- Gives a motorcycle's brake lever its travel: a sprung piston that takes up at least 0.5 cm³ of fluid.
- Datum: the floor of its port, heights in mm. It moves upward by 8.
- Fluid enters through a 3 mm hole in the floor, 4 mm off the axis, which must stay open.
- The cylinder's 9.5 mm bore begins at 3 and ends at a flat aluminium roof at 43.5, with a 2 mm vent in its middle.
- The spring is 9.2 outside and 6.2 inside. It stands between piston and roof, 30 long at rest, and pushes with 15 to 92 N.
- Seal: O-ring 7 × 1.5.
- DOT 4. It moves between about 2 and 13 bar; above that it rests on its upper stop, at up to 180 bar.
- Two per unit, 112,000 a year.

The bore and stroke give 70.9 mm² × 8 mm = 0.57 cm³. What remains is to guide, seal and stop the piston, in one piece turned from stainless 303 bar, which needs no plating against the fluid.

A 4 mm foot, 3 mm high, stands on the floor. It leaves the feed hole open and lifts the head to where the bore begins. The head is 9.46 mm across and 10.5 mm long, with the ring in a groove of 7 mm root, which squeezes it by 17 %.

The spring sits on the head's upper face at 13.5 mm. Through it rises a 5.5 mm tail, ending at 35.5 mm, which meets the roof after exactly 8 mm. So the stroke ends on the tail and not on closed coils. At 180 bar the tail carries 1,276 − 92 = 1,184 N, or 50 MPa, and presses on the roof round the vent with about 75 MPa.

The part in build123d (millimetres):

```python
"""Metering piston."""

from build123d import *

RUN = 0.04
GROOVE_W = 2
SLIDING_GROOVE_H = 1.25
METER_FLOOR = 99.5
METER_BORE = 9.5
METER_STROKE = 8
METER_ROOF = 143
METER_PISTON_TOP = 113


def revolved(points):
    """A solid of revolution about z through (diameter, z) points, closed along the axis."""
    corners = [(d / 2, 0, z) for d, z in [(0, points[0][1]), *points, (0, points[-1][1])]]
    corners = [p for k, p in enumerate(corners) if p != corners[k - 1]]
    return Solid.revolve(Face(Wire.make_polygon(corners)), 360, Axis.Z)


def stepped(z, steps, c=0.3):
    """The (diameter, z) outline of a shaft from z upward through (diameter, end) steps, its outer edges chamfered."""
    points = []
    for k, (d, end) in enumerate(steps):
        below, above = steps[k - 1][0] if k else 0, steps[k + 1][0] if k + 1 < len(steps) else 0
        low, high = [rise if rise < c + 0.22 else c for rise in (max(d - below, 0) / 2, max(d - above, 0) / 2)]
        points += [(d - 2 * low, z), (d, z + low), (d, end - high), (d - 2 * high, end)]
        z = end
    return [p for k, p in enumerate(points) if p != points[k - 1]]


def turn(outline, grooves=()):
    """Revolves an outline and sinks (root diameter, middle, width) grooves into it."""
    add(revolved(outline))
    for root, z, width in grooves:
        add(revolved([(60, z - width / 2), (60, z + width / 2)]) - revolved([(root, z - width), (root, z + width)]), mode=Mode.SUBTRACT)


METER_RING = 10
METER_PISTON_OUTLINE = stepped(0, [(4, 3), (METER_BORE - RUN, METER_PISTON_TOP - METER_FLOOR), (5.5, METER_ROOF - METER_STROKE - METER_FLOOR)])
METER_PISTON_GROOVES = [(METER_BORE - 2 * SLIDING_GROOVE_H, METER_RING, GROOVE_W)]

with BuildPart() as piston:
    turn(METER_PISTON_OUTLINE, METER_PISTON_GROOVES)

result = piston.part
```
